- Closes an unused window in a switch's front cover, from behind, for good. IP20; an earthed steel mechanism moves behind it.
- The window is 52 wide and 188 high, in a 3 mm polycarbonate wall. Its centre is the datum.
- Two polycarbonate pegs on the wall's rear face, 3.8 mm in diameter and 3 high, stand 100.5 above and below the datum.
- A warning label, 50 × 31, is stuck on the plate 10.5 above the datum and read through the window.
- Keep clear: a 6 mm hole, 38 to the right and 77.5 up, that must stay open; a rib 43.7 to the left; the control plate's edge 42 to the right.
- Yearly need: 2000.

I make the plate of polycarbonate because the cover's pegs are of the same plastic, so the two can be welded ultrasonically and need no screws. It is injection moulded, and its gate mark sits on an edge that the cover hides.

It is flat, 62 × 213 mm and 2 thick. That laps the window by 5 mm at each side. On the right, the edge then stays 4 mm short of the hole that must remain open. At top and bottom the lap is 12.5 mm, because the peg holes have to lie beyond the window with plastic all round them: 4.5 mm toward the window and 4 toward the outer edge.

The holes are 4 mm for 3.8 mm pegs, close enough to place the plate. The pegs pass 1 mm through it, which gives the welding tool something to melt down. The face stays plain, so the label lies flat.

The part in CadQuery (millimetres):

```python
"""Blanking plate."""

import cadquery as cq

BOTH = (-1, 1)
BLANK_W = 52
BLANK_PEGS = 201

outline = cq.Sketch().rect(BLANK_W + 10, BLANK_PEGS + 12).vertices().fillet(3)

plate = (
    cq.Workplane("XY")
    .placeSketch(outline)
    .extrude(2, taper=1)
    .faces(">Z")
    .workplane()
    .pushPoints([(0, s * BLANK_PEGS / 2) for s in BOTH])
    .hole(4)
)

result = plate
```
